- Ribs in pairs carry the rollers on which a loaded deck moves sideways. Each rib hangs under a 6 mm platform plate, between two lengthwise hollow sections 610 mm apart.
- Datum: the plate's underside and the rib's middle.
- Two roller axles, 16.96 mm in diameter, rest in it at 190 mm each way. Each reaches at least 7 mm in from the rib's inner face. Their axes lie 2 mm below the datum, and they are dropped in from above through windows in the plate.
- Worst roller load: 8.8 kN, half of it on each rib of the pair.
- With the table down, a motor stands 33 mm below the plate, and the loaded platform sags up to 4 mm.
- 96 a year.

Height is scarce: 33 mm to the motor, less the sag. I make the rib 27 mm deep, which leaves 6 mm unloaded and 2 mm even if the full sag occurred there.

It is 12 mm S355 plate, 610 mm long, laser-cut and welded to the top plate and the hollow sections. Each axle drops into an open notch 17.3 mm wide and 10.5 mm deep with a round floor, so no bearing caps or screws are needed. The load only presses down.

Below a notch 16.5 mm of depth remains. The 4.4 kN shear it with 22 MPa and press on the seat with 4.4 kN / (17 x 7 mm) = 37 MPa. For bending, the rib alone would be too weak at the notches; it relies on the plate around the windows, so the load test should watch the sag there.

The part in FreeCAD (millimetres):

```python
"""Cross rib."""

import FreeCAD as App
import Part
from FreeCAD import Vector

RAIL_TOP = 22  # height of the wheel flanges
CHASSIS_Z = RAIL_TOP + 240
PLATFORM_Z = CHASSIS_Z + 236
PLATFORM_T = 6
CEILING_Z = PLATFORM_Z - PLATFORM_T
STRINGER, STRINGER_X = (50, 50, 4, 6), 330
YOKE_BORE = 17
YOKE_D = 40
YOKE_OUT = 12
YOKE_X = (-569, -190, 190, 569)
YOKE_NOTCH = 17.3
CROSS_T = 12
CROSS_H = 27
YOKE_Z = PLATFORM_Z + YOKE_OUT - YOKE_D / 2
SLIP = 0.04


def notched_rib(outline, seats):
    """A rib that hangs from y = 0, with notches into which the axles of the deck's rollers drop."""
    points = [Vector(x, y, 0) for x, y in outline]
    rib = Part.Face(Part.makePolygon(points + points[:1])).extrude(Vector(0, 0, CROSS_T))

    r = YOKE_NOTCH / 2
    bottom = -(CEILING_Z - YOKE_Z + (YOKE_BORE - SLIP) / 2)
    notches = []
    for x in seats:
        top_left, top_right = Vector(x - r, r, 0), Vector(x + r, r, 0)
        left, right = Vector(x - r, bottom + r, 0), Vector(x + r, bottom + r, 0)
        wire = Part.Wire([
            Part.LineSegment(top_left, left).toShape(),
            Part.Arc(left, Vector(x, bottom, 0), right).toShape(),
            Part.LineSegment(right, top_right).toShape(),
            Part.LineSegment(top_right, top_left).toShape(),
        ])
        notches.append(Part.Face(wire).extrude(Vector(0, 0, CROSS_T)))
    return rib.cut(notches)


end = STRINGER_X - STRINGER[0] / 2

result = notched_rib([(-end, 0), (-end, -CROSS_H), (end, -CROSS_H), (end, 0)], YOKE_X[1:-1])
Part.show(result)
```
